Both main battery connectors of a drone sit at its tail, where pulling them isolates the motors. The wires behind them have no fuse yet, and must pass through a metal frame tube without ever touching it.

From the middle of the tail's rear face, y forward:
- Two plates, 104 mm wide at the tail, lie 22 mm apart, with M3 bolts through both at x = ±30, y = 7 mm.
- A 16 mm square tube crosses from y = 22 to 38 mm. On each side of the middle its walls have slots 10 mm high: from x = 2 to 25 mm in the rear wall, and to 41 mm in the front one. Corners are 2 mm.
- Two XT90 sockets, 22.5 x 10.5 x 20 mm, keyed, open to the rear. Solder cups with heat-shrink need 19.5 x 7.5 mm.
- Wires are 5 mm thick and end in lugs 8 mm wide and 6 mm high.
- Ten a year.

The wires need an unbroken insulating passage from socket to inside the frame. A PA12 powder print makes body and passages as one piece.

The body fills the 22 mm between the plates, is 70 mm wide, and reaches forward to the tube. Two sleeves continue from it, 22.5 x 9.5 mm outside, with 0.25 mm of play in the tube's rear slots. They end 2 mm beyond the tube's front wall, so no wire can lie on a cut edge. The slots put the sockets at x = ±13.5, which leaves 4 mm between their pockets.

Each pocket is 20 mm deep and ends on a 1.5 mm ledge, against which the socket stops when a plug is pushed home. From there the bore is 19.5 x 7.5 mm: room for the solder cups, and for the lugs to be threaded through lying flat. The socket has 0.25 mm of play on each side in its pocket and is glued in with epoxy, which holds it when the plug is pulled.

The bolts pass beside the pockets, with 3.3 mm of wall on each side.

The model, in FreeCAD:

```python
"""Plug panel. Sits between the plates' tails; y = 0 is its rear face. Two sleeves lead the packs' unfused wires through the cross tube;
they have room for the sockets' solder cups with their heat-shrink, and pass the cable lugs."""

import FreeCAD as App
import Part
from FreeCAD import Vector

CLEAR_M3 = 3.4
LEAD_IN = 0.4
PRINT_PLAY = 0.25  # at each side of a printed seat
ARM_Y = 166
TUBE = 16
CLAMP_H = 11
OUTER_SLOTS = [(2, 25, 10), (102, 120, 5), (176, 198, 5)]
SLOT_R = 2
PLATE_Y = 196
END_BOLT_Y = 189
TAIL_BOLT_X = 30
XT_W = 22.5
XT_H = 10.5
XT_L = 20
PANEL_W, PANEL_SOCKET_X = 70, 13.5
XT_LEDGE = 1.5
SLEEVE_PROUD = 2
SIGNS = (1, -1)


def pairs(x, ys):
    return [(side * x, y) for y in ys for side in SIGNS]


def mouths(part, y):
    """The rims of the holes in a part's faces that lie in a plane."""
    faces = [face for face in part.Faces if isinstance(face.Surface, Part.Plane)
             and abs(face.CenterOfMass.y - y) < 0.001]
    return [edge for face in faces for wire in face.Wires
            if not wire.isSame(face.OuterWire) for edge in wire.Edges]


def round_edges(box, direction, radius):
    """Round a box's four edges along a direction."""
    edges = [edge for edge in box.Edges
             if abs((edge.Vertexes[1].Point - edge.Vertexes[0].Point).dot(direction)) > 0.001]
    return box.makeFillet(radius, edges)


def rounded_bar(width, height, x, y, length):
    """A bar along y with rounded corners, centred on x and on z = 0."""
    bar = Part.makeBox(width, length, height, Vector(x - width / 2, y, -height / 2))
    return round_edges(bar, Vector(0, 1, 0), SLOT_R)


def xt_sketch(less=0.0):
    """The keyed section of an XT90 housing, across y."""
    x = XT_W / 2 - less
    z = XT_H / 2 - less
    points = [(-x, -z), (x - 2.5, -z), (x, -z + 2.5), (x, z - 2.5), (x - 2.5, z), (-x, z), (-x, -z)]
    return Part.Face(Part.makePolygon([Vector(px, 0, pz) for px, pz in points]))


depth = PLATE_Y - ARM_Y - TUBE / 2
start, end, height = OUTER_SLOTS[0]

panel = Part.makeBox(PANEL_W, depth, 2 * CLAMP_H, Vector(-PANEL_W / 2, 0, -CLAMP_H))
panel = round_edges(panel, Vector(0, 0, 1), 3)

sleeves = [rounded_bar(end - start - 2 * PRINT_PLAY, height - 2 * PRINT_PLAY, x, depth, TUBE + SLEEVE_PROUD)
           for x, _ in pairs(PANEL_SOCKET_X, [0])]
panel = panel.multiFuse(sleeves).removeSplitter()

for side in SIGNS:
    socket = xt_sketch(-PRINT_PLAY).extrude(Vector(0, XT_L, 0))
    panel = panel.cut(socket.translated(Vector(side * PANEL_SOCKET_X, 0, 0)))

for x, y in pairs(PANEL_SOCKET_X, [0]):
    panel = panel.cut(rounded_bar(XT_W - 2 * XT_LEDGE, XT_H - 2 * XT_LEDGE, x, y, depth + TUBE + SLEEVE_PROUD))

panel = panel.makeChamfer(LEAD_IN, mouths(panel, 0))

for x, y in pairs(TAIL_BOLT_X, [PLATE_Y - END_BOLT_Y]):
    panel = panel.cut(Part.makeCylinder(CLEAR_M3 / 2, 2 * CLAMP_H + 2, Vector(x, y, -CLAMP_H - 1)))

result = panel
Part.show(result)
```
